Behind the screen of a telepresence robot, one part has to hold a tablet, a camera and a microphone and join them to the moving head. Take its centre as datum, y up. The head's fork has M3 threads at x ±36, y −35 and 19; the two ball halves take 2.9 mm screws on a 66 mm radius, at 0° and ±50° on each side. The tablet, 176 × 103 × 8.5 mm, is centred 13 mm low, with its front 14 mm ahead of the fork. Three leads plug into its sides, two at x −88 and one at x 88, and run back into the head. The camera is 38 mm square, with holes 28 mm apart and a 14 mm lens; it is centred at y 51, its board 10 mm behind the fork's face. The microphone, in an 8 mm rubber boot, sits 24 mm beside the lens. A front frame screws on at x ±101, y ±69. Fingers press the screen with up to 20 N. Build five each year.

So many small seats at different depths suit sintered PA12, printed back down, with no tooling.

The plate is a shallow tray, 216 × 152 mm and 14 mm deep, with a 2 mm floor. Ribs 1.6 mm thick are notched to locate the tablet with 1 mm of play. They stop 0.5 mm behind it, so the tablet rests on a small central pad with a foam piece and not on hard edges.

A finger at the tablet's side presses 52 mm outside the fork's screws. That puts 20 × 52 / 72 = 14 N on the far pair, which M3 screws hold easily.

Four posts 10 mm long carry the camera behind the floor, and a 15 mm hole lets its lens through. The microphone has its own tube, open at the back for its plug. Three windows take the leads through. The corners are solid, for M3 inserts that hold the front frame.

The part in CadQuery (millimetres):

```python
"""Face plate. The origin is the middle of its back, which lies on the fork; z points forward to the screen, y up and x to the robot's left."""

from math import cos, radians, sin
import cadquery as cq

SIDES = (1, -1)  # left, right
FORK_SCREWS = [(s * 36, z) for s in SIDES for z in (-35, 19)]
LUG_R = 66
LUG_ANGLES = (-50, 0, 50)
FACE = (216, 152)
FACE_R = 9
FACE_T = 2
FACE_DEPTH = 14
FACE_PLAY, TABLET_RING_AT = 1, (0, -20)
RING_D = 24
RING_GAP = 2.8
BEZEL_SCREWS = [(a * 101, b * 69) for a in SIDES for b in SIDES]
TABLET = (176, 103, 8.5)
TABLET_DROP = 13
LEAD_WINDOWS = [(-53, -26, 14, 22), (53, -26, 14, 22), (-29, 48, 14, 12)]
CAMERA_UP = 51
CAMERA_PITCH = 28
CAMERA_BACK = 10
LENS_D = 14
MIC_AT = [(24, 0)]
BOOT_D = 8
BOOT_L = 5.5
BOOT_SQUEEZE = 0.7
CLEAR = {2.2: 2.6, 2.9: 3.2, 3: 3.4, 4: 4.5, 5: 5.5, 6: 6.6}
PILOT = {2.2: 1.7, 2.9: 2.3}


def polar(radius, angle):
    return (radius * cos(radians(angle)), radius * sin(radians(angle)))


CAMERA_HOLES = [(a * CAMERA_PITCH / 2, b * CAMERA_PITCH / 2) for a in SIDES for b in SIDES]
LUGS = [polar(LUG_R, angle + 90 - 90 * s) for s in SIDES for angle in LUG_ANGLES]


def rods(places, diameter, start, end, up=0):
    """Cylinders along z from start to end, their places measured from a point at height up."""
    return (
        cq.Workplane("XY", origin=(0, up, start))
        .pushPoints(places)
        .circle(diameter / 2)
        .extrude(end - start)
    )


def rounded_block(width, height, radius, start, depth, at=(0, 0)):
    return (
        cq.Workplane("XY", origin=(at[0], at[1], start))
        .rect(width, height)
        .extrude(depth)
        .edges("|Z")
        .fillet(radius)
    )


CENTRE = [(0, 0)]

bed = FACE_DEPTH - TABLET[2]

pocket = rounded_block(FACE[0] - 3, FACE[1] - 3, FACE_R - 1.5, FACE_T, FACE_DEPTH).cut(
    rods(BEZEL_SCREWS, 12, FACE_T, FACE_T + FACE_DEPTH)
)
plate = rounded_block(*FACE, FACE_R, 0, FACE_DEPTH).cut(pocket)

# ribs, notched for the tablet
rib_plane = cq.Workplane("XY", origin=(0, 0, FACE_T))
rib_height = FACE_DEPTH - FACE_T - 2
plate = plate.union(
    rib_plane.pushPoints([(-80, 0), (80, 0)]).rect(1.6, FACE[1] - 2).extrude(rib_height)
).union(
    rib_plane.pushPoints([(0, 8), (0, -59)]).rect(FACE[0] - 2, 1.6).extrude(rib_height)
)
plate = plate.cut(
    cq.Workplane("XY", origin=(0, -TABLET_DROP, bed - FACE_PLAY / 2))
    .rect(TABLET[0] + FACE_PLAY, TABLET[1] + FACE_PLAY)
    .extrude(FACE_DEPTH)
)
plate = plate.union(rods([TABLET_RING_AT], RING_D, FACE_T, bed - RING_GAP))

# the tablet leads' ways
plate = plate.cut(
    cq.Workplane("XY", origin=(0, 0, FACE_T))
    .pushPoints([(-80, -36), (80, -36), (-80, 49)])
    .rect(4, 12)
    .extrude(FACE_DEPTH)
)
for x, y, width, height in LEAD_WINDOWS:
    plate = plate.cut(rounded_block(width, height, 5, 0, FACE_T, (x, y)))

plate = (
    plate.union(rods(MIC_AT, BOOT_D + 4, FACE_T, FACE_DEPTH - 1, CAMERA_UP))
    .union(rods(CAMERA_HOLES, 5.5, -CAMERA_BACK, 0, CAMERA_UP))
    .cut(rods(CAMERA_HOLES, PILOT[2.2], -CAMERA_BACK, 6.5 - CAMERA_BACK, CAMERA_UP))
    .cut(rods(CENTRE, LENS_D + 1, 0, FACE_T, CAMERA_UP))
    # the microphone's seat
    .cut(rods(MIC_AT, BOOT_D + 0.4, FACE_DEPTH - BOOT_L + BOOT_SQUEEZE, FACE_DEPTH, CAMERA_UP))
    .cut(rods(MIC_AT, 5.5, 0, FACE_DEPTH, CAMERA_UP))  # for its plug
    .cut(rods(FORK_SCREWS, CLEAR[3], 0, FACE_T))
    .cut(rods(LUGS, CLEAR[2.9], 0, FACE_T))
    .cut(rods(BEZEL_SCREWS, 4, FACE_DEPTH - 8, FACE_DEPTH))  # for M3 inserts
)

result = plate
```
